The backrest frame of a reclining wheelchair has two upright rails of 25 mm square steel tube, with their inner faces 315 mm apart. Design the cross member that ties them together; each backrest has two, so 800 a year. The upper one also carries the headrest: two 16 mm round sockets stand on its top face, 30 mm either side of the middle. A heavy user's head weighs about 100 N. Allow three times that for jolts, pressing backwards 385 mm above the member. A flat backboard lies across the front of the rails, so nothing may stand proud of them there.

Along the member twist governs, not bending: 300 N at 385 mm is 116 N m, and each half of the member carries 58 N m to its rail. A closed section is right for that. A 25 mm square tube with 2 mm wall sees 58 000 / (2 × 23² × 2) = 27 MPa in shear, which is little.

The weak spot is the top face under the sockets, where each socket levers on the wall with the same 58 N m. By the yield-line formula for a round tube on a square one, with 16 / 25 = 0.64 and (1 + 0.64) / (1 − 0.64) = 4.56, a 1.5 mm wall collapses at π/4 × 355 × 1.5² × (16 × 4.56 / 2 + √(2 × 25 × 16 × 4.56)) = 61 000 N mm, or 61 N m. Its surface yields at two thirds of that, 40 N m, at the latest, so a jolt would dent it. The wall is therefore 2 mm, which lifts the limit to 108 N m, 1.9 times the load. Two thirds of that, 72 N m, is again only the latest at which the surface yields; spots beside the sockets may do so below the 58. So pull the first welded frame's headrest back with the 300 N, and see that the face keeps no dent. The thicker wall adds about 0.1 kg a piece.

Keeping the rails' 25 mm size makes front and back flush, which leaves the backboard flat. It also gives the sockets a level face to stand on.

The piece is S355 tube, sawn square to 315 mm and welded between the rails. It has no holes or end preparation, so the same piece serves in both places.

The model, in build123d:

```python
"""Back tube."""

"""A box or round (d) tube along z from 0. Holes are (z, diameter, way): "X" or "Y" through both walls, "+X" or "+Y" through one."""

from build123d import *

TUBE = 25
DEEP_TUBE = 50
WALL = 2  # the headrest's sockets would dent a 1.5 mm wall
TUBE_CORNER = 3
HALF = TUBE / 2
HINGE_PLATE = 10
RAIL_Y = 220
SLEEVE_L = 34
BUSH_FLANGE = 1
SHIM = 2
FLANGE_SET = SLEEVE_L / 2 + BUSH_FLANGE
PIVOT_SET = FLANGE_SET + SHIM  # from the middle of a pivoted rail to the plate beside it
SEAT_Y = RAIL_Y - PIVOT_SET - HINGE_PLATE - HALF
BACK_Y = SEAT_Y - PIVOT_SET + HALF
length = 2 * (BACK_Y - HALF)
holes = ()
w = TUBE
h = TUBE
d = None
wall = WALL

with BuildPart() as stock:
    with BuildSketch():
        if d:
            Circle(d / 2)
            Circle(d / 2 - wall, mode=Mode.SUBTRACT)
        else:
            RectangleRounded(w, h, TUBE_CORNER)
            RectangleRounded(w - 2 * wall, h - 2 * wall, TUBE_CORNER - wall, mode=Mode.SUBTRACT)
    extrude(amount=length)
    for z, size, way in holes:
        with BuildSketch(Plane((0, 0, z), z_dir=(1, 0, 0) if "X" in way else (0, 1, 0))):
            Circle(size / 2)
        extrude(amount=DEEP_TUBE, both="+" not in way, mode=Mode.SUBTRACT)

result = stock.part
```
